- One wall of the box that forms a walking robot's left leg; a servo stands inside the box.
- Datum: the middle of the box, x toward the foot's end, z up; depths are from the box's mid-plane.
- Hip: the leg turns ±45 degrees on a fixed 4 mm brass sleeve at x -22.7, z 1.5.
- Drive: an M3 steel stud turns at x 22.3, z -1.5.
- Servo: case from x -20 to 20, its side at depth 10.
- Washers on the sleeve allow the wall no further out than depth 15.5.
- Cross-pieces, 8 mm long, are centred on x ±24.2 and end at depth 11.7. The lower two fill z -7 to -4, the upper two z 5 to 7. The wall must locate and hold them.
- Load: up to 30 N at sleeve or stud.
- About 20 hours of walking a year; one piece a year.

Between servo and washers there is 5.5 mm, so I use 5 mm black PVC sheet, from depth 10.2 to 15.2. It works as the bearing too: 30 N on 3 x 5 mm at the stud is 2 MPa, and at the sleeve 1.5 MPa, low enough for plain bores at 20 hours a year.

The outline is a plain 56.4 x 14 mm rectangle that ends flush with the cross-pieces. Each of those drops into a corner housing 1.5 mm deep, which sets its place while the cement dries. The router leaves round inner corners, so a 2 mm relief at each lets the square piece seat. All the housings face up, so the other face needs only the bores' chamfers.

The bores are 4.1 mm for the sleeve and 3.1 mm for the stud, with 0.3 mm chamfers on both faces. The thinnest spot is the web between stud bore and lower housing, about 0.9 mm and 0.6 mm at the chamfer, but only for the housing's depth. Behind it 3.5 mm of sheet is whole.

CAD program (FreeCAD, mm):

```python
"""Leg side. The left leg's front. Inner face up, with a housing in each corner for a tie or cap."""

import FreeCAD as App
import Part
from FreeCAD import Vector

THIN_SHEET = 2
SHEET = 3
THICK_SHEET = 5
LEAD_IN = 0.3
M3_RUN = 3.1
HIP_X, HIP_Z = 15, 28.5
ROD_FOOT_X, ROD_FOOT_Z = 60, 25.5
FOOT_X = 47.5  # leaves 0.7 between a foot servo's case and the hip sleeve
SERVO_L = 40
SERVO_AXIS = 10.2
SERVO_PLAY = 0.4
SERVO_MID = SERVO_AXIS - SERVO_L / 2
LEG_H = 14
LEG_Z = 20
LEG_MID_Z = LEG_Z + LEG_H / 2
TIE_W, HOUSING, RELIEF_D = 8, 1.5, 2  # housings for the ties
LEG_MID = FOOT_X + SERVO_MID
TIE_REACH = (SERVO_L + SERVO_PLAY + TIE_W) / 2  # from the leg's middle to a tie's
LEG_L = 2 * TIE_REACH + TIE_W
HIP_BORE = 4.1


def mouths(part, z, *holes):
    """The edges of the round holes at these (x, y) that lie at height z."""
    rims = [e for e in part.Edges if isinstance(e.Curve, Part.Circle)]
    return [e for e in rims if any(e.Curve.Center.distanceToPoint(Vector(x, y, z)) < 0.01 for x, y in holes)]


HIP_HOLE, STUD_HOLE = (HIP_X - LEG_MID, HIP_Z - LEG_MID_Z), (ROD_FOOT_X - LEG_MID, ROD_FOOT_Z - LEG_MID_Z)
HOUSING_X, HOUSING_ROWS = LEG_L / 2 - TIE_W, {-1: SHEET, 1: THIN_SHEET}  # ties below, caps above
RELIEF_IN = 0.3 * RELIEF_D

side = Part.makeBox(LEG_L, LEG_H, THICK_SHEET, Vector(-LEG_L / 2, -LEG_H / 2, 0))

cuts = []
floor = THICK_SHEET - HOUSING
for edge, high in HOUSING_ROWS.items():
    housing = Part.makeBox(TIE_W, high, HOUSING, Vector(HOUSING_X, edge * (LEG_H - high) / 2 - high / 2, floor))
    relief = Part.makeCylinder(
        RELIEF_D / 2, HOUSING, Vector(HOUSING_X + RELIEF_IN, edge * (LEG_H / 2 - high + RELIEF_IN), floor)
    )  # clears the tie's square corner
    corner = housing.fuse(relief).removeSplitter()
    cuts += [corner, corner.mirror(Vector(0, 0, 0), Vector(1, 0, 0))]

for (x, y), bore in ((HIP_HOLE, HIP_BORE), (STUD_HOLE, M3_RUN)):
    cuts.append(Part.makeCylinder(bore / 2, THICK_SHEET + 2, Vector(x, y, -1)))

for tool in cuts:
    side = side.cut(tool)
side = side.removeSplitter()
side = side.makeChamfer(
    LEAD_IN, mouths(side, THICK_SHEET, HIP_HOLE, STUD_HOLE) + mouths(side, 0, HIP_HOLE, STUD_HOLE)
)

result = side
Part.show(result)
```
